A floor-cleaning robot has its battery isolator and its charging socket at the rear, one above the other. Design the piece that carries both. We need 300 a year.

- Datum: the left face of an upright steel rib in the frame, to which the piece can be welded. The rib is 38 mm deep and runs well above and below both devices.
- Isolator: centre 31 mm left of the rib face. Its flange is 56 mm square, with a 45 mm round body behind it and four M4 screws on a 44 mm square.
- Charging socket: centre 60 mm above the isolator's. Its flange is 42 mm square, with a 28 mm body behind it and four M4 screws on a 32 mm square.
- Both flanges are 4 mm thick and face the rear. The screws are 8 mm long and are driven from there. Nobody can reach behind to hold a nut.
- Allow for a 100 N push on the isolator's knob.
- It stands indoors, near water.

Both devices face the same way and sit beside one rib, so a single flat plate welded along one edge carries them. I laser-cut it from 4.76 mm S235 and powder coat it after welding. One 3 mm fillet runs the full length of the front face. A push on the knob pulls its root open, so a second one holds the joint shut at the rear, along the top 55 mm only: below that the isolator's flange ends 3 mm from the rib, and a fillet there would hold it off its seat.

With no access behind, the eight screw holes are tapped M4 in the plate. The screws reach 4 mm past the flanges, nearly six threads, so no nuts are needed.

The plate is 63 × 118 mm. It reaches 4 mm past the isolator's flange on the free side, where its corners are rounded to 6 mm. The openings are 46 and 29 mm, each 1 mm over its body.

A 100 N push acts 31 mm from the weld. Over the 118 mm edge that bends the plate to 100 × 31 × 6 / (118 × 4.76²) = 7 MPa. The front fillet, 2.1 mm thick at the throat, would see 100 × 31 × 6 / (118 × 2.1²) = 36 MPa even without the rear one. Both are low for S235, so it needs no second support.

The model, in build123d:

```python
"""Isolator plate, seen from the rear: x points right, y up and z to the rear.

The origin is the robot's, not the rib's. The rib's left face, where the plate is welded, is at x = RIB_Y - PLATE = -22.76; RIB_Y is its right face.
"""

from build123d import *

PLATE = 4.76


def grid(us, vs):
    return [(u, v) for u in us for v in vs]


def pair(half, about=0):
    return about - half, about + half


def moved(places, about):
    return [(u + about[0], v + about[1]) for u, v in places]


ISOLATOR = (-54, 426)
ISOLATOR_D = 45
ISOLATOR_SCREWS = grid(pair(22), pair(22))
CHARGER, CHARGER_D, CHARGER_SCREWS = (ISOLATOR[0], 486), 28, grid(pair(16), pair(16))  # the socket for a cable charger
RIB_Y = -18
CUT = Mode.SUBTRACT
FAR = 1000


def rod(d, ends, places=((0, 0),), axis="z", mode=Mode.ADD):
    """Round bosses along an axis, at places given in the two other coordinates."""
    middle, k = sum(ends) / 2, "xyz".index(axis)
    with Locations(*[(*p[:k], middle, *p[k:]) for p in places]):
        Cylinder(d / 2, abs(ends[1] - ends[0]), rotation=((0, 90, 0), (90, 0, 0), (0, 0, 0))[k], mode=mode)


def bore(d, places=((0, 0),), ends=(-FAR, FAR), axis="z"):
    rod(d, ends, places, axis, CUT)


def outline(corners, plane=Plane.XY):
    """A closed sketch through corners (u, v) or (u, v, radius)."""
    with BuildSketch() as s:
        Polygon(*[c[:2] for c in corners], align=None)
        for u, v, r in (c for c in corners if len(c) == 3):
            fillet(s.vertices().sort_by_distance((u, v, 0))[0], r)
    face = s.sketch.face()
    return plane * (face if face.normal_at().Z > 0 else -face)


y, low, high = ISOLATOR[0], ISOLATOR[1] - 32, CHARGER[1] + 26
with BuildPart() as p:
    extrude(outline([(RIB_Y - PLATE, low), (RIB_Y - PLATE, high), (y - 32, high, 6), (y - 32, low, 6)]), PLATE)
    bore(ISOLATOR_D + 1, [ISOLATOR])
    bore(CHARGER_D + 1, [CHARGER])
    bore(4, moved(ISOLATOR_SCREWS, ISOLATOR) + moved(CHARGER_SCREWS, CHARGER))

result = p.part
```
